- Covers the left wheel well of a cleaning robot and carries the wheel's swing arm.
- Datum: robot's centre on the floor; x left, y to the tail, z up.
- Arm: swings on a 4 mm shaft along x at y −54, z 23, and fills x 103.7 to 143.3. Raised, its flat top, x 125 to 140.8, lies at z 62.6. It may drop 30°, no more. It is fitted from the front.
- Its motor sleeve, radius 15.6, passes inward beyond x 101.5; the centre moves from y −54.8, z 46.6 to y −42.9, z 43.9.
- Tyre: 70 mm across, x 106 to 124, axle at y 0, z 35. The wheel can shift 0.15 mm either way along x on the arm.
- Spring: its loop at x 133, y 29, z 66.5 pulls forward with 8 N.
- Chassis: seat at z 17.5, 3.2 mm holes at (98.5, −66), (148.5, 14), (135, 42.5).
- Shell above: z 73.5 at its lowest.
- Wheel load: 36 N upward.
- 60,000 a year.

One ABS moulding holds the shaft, both stops and the spring, so their positions do not depend on how several pieces are assembled. It is a box with 1.8 mm walls, open below for the wheel and in front for the arm. The roof's underside at z 71.2 clears the tyre by 1.2 mm.

Two ribs hang from the roof to z 62.6 over the axle's line. The one nearer the wheel takes most of the 36 N, close to where it arises; the shaft bears the twist from the wheel's offset. The arm can slide 0.35 mm outward between the side walls and the wheel another 0.15 mm on the arm, so a rib that started at x 124.4, only 0.4 mm from the tyre, could be rubbed by it. The rib therefore starts at x 125.4, which keeps at least 0.9 mm free; it is 3 mm thick and lies wholly over the arm's flat top. The lower stop needs no extra feature: the motor sleeve passes through an opening in the inner wall, and after 30° it meets that opening's rear edge at y −27.3.

The shaft is pressed into 3.96 mm holes in both side walls, which slides form. The spring's hook is a tongue under the roof. A slot above it lets the mould shape its upper side without another slide. Three posts with 2.3 mm pilots take tapping screws from below.

CAD program (build123d, mm):

```python
"""Left hood."""

import math
from functools import cache
from build123d import *

DRAFT = 0.5
PRESS = 0.04
PILOT = 2.3
MOUNT_Z = 17.5
MOTOR_PINION, FIRST_WHEEL = (0.5, 12, 0.3), (0.5, 44, -0.3)
FIRST_PINION, SECOND_WHEEL = (0.6, 12, 0.3), (0.6, 48, -0.3)
SECOND_PINION = (0.8, 12, 0.3)
AXLE_WHEEL = (0.8, 48, -0.3)
CASE_DEPTH = 14
CASE_WALL = 1.8
TYRE_D = 70
ARM_X, ARM_SLOPE, ARM_DROP = 125, 12, 30
ARM_PIVOT = (-54, -12)
ARM_PEG = (-38, 31.5)
ARM_NOSE_R = 16
ARM_SHAFT = 4
HOOD, HOOD_TOP = (101.5, 145.5, -73.5, 39.5), 73
HOOD_EARS = [(98.5, -66), (148.5, 14), (135, 42.5)]
ARM_SPRING_X = 133
ARM_SPRING_Y = 29


def sin(angle):
    return math.sin(math.radians(angle))


def cos(angle):
    return math.cos(math.radians(angle))


def tan(angle):
    return math.tan(math.radians(angle))


def lean(height, draft=DRAFT):
    """How far a drafted wall leans over this height."""
    return height * tan(draft)


def polar(radius, angle, centre=(0, 0)):
    return centre[0] + radius * cos(angle), centre[1] + radius * sin(angle)


def mesh(a, b):
    return a[0] * (a[1] + b[1]) / 2


def train(slope, *meshes):
    """The axes of a straight train, from its output at the origin to its motor."""
    return [polar(sum(mesh(*pair) for pair in meshes[:k]), slope) for k in range(len(meshes) + 1)]


ARM_TRAIN = train(180 - ARM_SLOPE, (AXLE_WHEEL, SECOND_PINION), (SECOND_WHEEL, FIRST_PINION), (FIRST_WHEEL, MOTOR_PINION))
ARM_TOP = ARM_TRAIN[-1][1] + ARM_NOSE_R
AXLE_Z = TYRE_D / 2
SIDE_LEFT = Plane.YZ
SIDE_RIGHT = Plane((0, 0, 0), (0, -1, 0), (-1, 0, 0))


def rect(x0, x1, y0, y1, r=0):
    with BuildSketch() as sketch:
        with Locations(((x0 + x1) / 2, (y0 + y1) / 2)):
            RectangleRounded(abs(x1 - x0), abs(y1 - y0), r) if r else Rectangle(abs(x1 - x0), abs(y1 - y0))
    return sketch.sketch


def rects(size, *points, grow=0):
    """Rectangles (width, height, corner) about the points."""
    with BuildSketch() as sketch:
        with Locations(*(points or [(0, 0)])):
            width, height = size[0] + 2 * grow, size[1] + 2 * grow
            RectangleRounded(width, height, size[2] + grow) if len(size) > 2 else Rectangle(width, height)
    return sketch.sketch


def discs(d, *points):
    with BuildSketch() as sketch:
        with Locations(*(points or [(0, 0)])):
            Circle(d / 2)
    return sketch.sketch


def poly(*points, r=0):
    turn = sum(a[0] * b[1] - b[0] * a[1] for a, b in zip(points, points[1:] + points[:1]))
    with BuildSketch() as sketch:
        Polygon(*(points if turn > 0 else points[::-1]), align=None)
        if r:
            fillet(sketch.vertices(), r)
    return sketch.sketch


SHUT_OFFS = []  # openings where one half of the mould reaches past the parting
SIDE_CORES = []  # openings that a slide forms, each with its way out


def prism(sketch, z0, z1, draft=DRAFT, on=Plane.XY):
    """The sketch drawn from z0 to z1 over a plane, narrowing on its way by the draft."""
    start, way, solids = on.offset(z0), on.z_dir * (z1 - z0), []
    for face in sketch.faces():
        solid = Solid.extrude(start * face, way)
        sides = [f for f in solid.faces() if abs(f.normal_at().dot(on.z_dir)) < 0.5]
        solids.append(solid.draft(sides, Plane(start.origin, z_dir=way), draft) if draft else solid)
    return solids


def turned(*profile, at=(0, 0)):
    """A profile of (radius, height) revolved about an upright axis."""
    return Pos(at) * Solid.revolve(Face(Wire.make_polygon([(r, 0, z) for r, z in profile])), 360, Axis.Z)


def pad(*args, **words):
    add(prism(*args, **words))


def pocket(*args, **words):
    add(prism(*args, **words), mode=Mode.SUBTRACT)


def shut_off(solids):
    SHUT_OFFS.extend(solids)
    add(solids, mode=Mode.SUBTRACT)


def notch(*args, **words):
    shut_off(prism(*args, **words))


def side_core(solids, way):
    SIDE_CORES.extend((solid, way) for solid in solids)
    add(solids, mode=Mode.SUBTRACT)


def window(sketch, on, outside, inside, draft=DRAFT):
    side_core(prism(sketch, outside, inside, draft, on), on.z_dir)


def posts(points, d, z0, z1, lead=0, draft=DRAFT, on=Plane.XY):
    """Round posts from z0 to z1, with a lead-in at the tip."""
    tip, way = d / 2 - abs(z1 - z0) * tan(draft), math.copysign(lead, z1 - z0)
    end = [(tip, z1 - way), (tip - lead, z1)] if lead else [(tip, z1)]
    add([on * turned((0, z0), (d / 2, z0), *end, (0, z1), at=p) for p in points])


def bores(points, d, z0, z1, lead=0.3, draft=DRAFT, on=Plane.XY):
    """Round holes from their mouth at z0, which has a lead-in, to z1."""
    tip, way = d / 2 - abs(z1 - z0) * tan(draft), math.copysign(lead, z1 - z0)
    mouth = [(d / 2 + lead, z0), (d / 2, z0 + way)] if lead else [(d / 2, z0)]
    add([on * turned((0, z0), *mouth, (tip, z1), (0, z1), at=p) for p in points], mode=Mode.SUBTRACT)


def sleeve_centre(drop):
    """Where the motor's axis lies, in y and z, when the arm has dropped so far."""
    u, v = (a - b for a, b in zip(ARM_TRAIN[-1], ARM_PIVOT))
    return ARM_PIVOT[0] + u * cos(drop) + v * sin(drop), AXLE_Z + ARM_PIVOT[1] + v * cos(drop) - u * sin(drop)


@cache
def make_left_hood():
    x0, x1, y0, y1 = HOOD
    roof, pivot, peg_z = HOOD_TOP - CASE_WALL, (ARM_PIVOT[0], AXLE_Z + ARM_PIVOT[1]), AXLE_Z + ARM_PEG[1]
    sleeve = ARM_NOSE_R - 0.05 - lean(ARM_X - x0 - 2, 1)
    stop_y, low = sleeve_centre(ARM_DROP)
    with BuildPart() as hood:
        pad(rect(x0, x1, y0 - 10, y1, 3), MOUNT_Z, HOOD_TOP)
        notch(rect(x0 + CASE_WALL, x1 - CASE_WALL, y0 - 20, y1 - CASE_WALL, 1.2), MOUNT_Z, roof)
        pocket(poly((y0 - 30, 0), (y0, 0), (y0 + 0.4, 52), (-52, HOOD_TOP + 1), (y0 - 30, HOOD_TOP + 1)), x0 - 5, x1 + 5, 0, SIDE_LEFT)
        posts(HOOD_EARS, 7.4, MOUNT_Z, MOUNT_Z + 7.8)
        bores(HOOD_EARS, PILOT, MOUNT_Z, MOUNT_Z + 7.8)
        pad(rects((3, 10), (ARM_X + 1.9, 0)) + rects((4, 10), (ARM_X + CASE_DEPTH + 0.4, 0)), roof, AXLE_Z + ARM_TOP)  # the arm's upper stop; the thinner rib keeps clear of the tyre
        pad(rects((3, 3.6), (ARM_SPRING_X, ARM_SPRING_Y)), roof, peg_z - 4)  # the spring's hook
        pad(rect(ARM_SPRING_X - 1.4, ARM_SPRING_X + 1.4, ARM_SPRING_Y, ARM_SPRING_Y + 4.4), peg_z - 1.5, peg_z - 4, 0)
        notch(rect(ARM_SPRING_X - 1.7, ARM_SPRING_X + 1.7, ARM_SPRING_Y + 1.7, ARM_SPRING_Y + 5), HOOD_TOP, peg_z - 1.5)
        window(rect(-stop_y - sleeve, -y0 + 5, low - sleeve - 0.5, AXLE_Z + ARM_TOP + 0.6, 2), SIDE_RIGHT, 4 - x0, -x0 - 3, 0)  # its rear edge is the lower stop
        window(discs(ARM_SHAFT - PRESS, (-pivot[0], pivot[1])), SIDE_RIGHT, 12 - x0, -x0 - 3, 0)
        window(discs(ARM_SHAFT - PRESS, pivot), SIDE_LEFT, x1 + 3, x1 - 3, 0)
    return hood.part


result = make_left_hood()
```
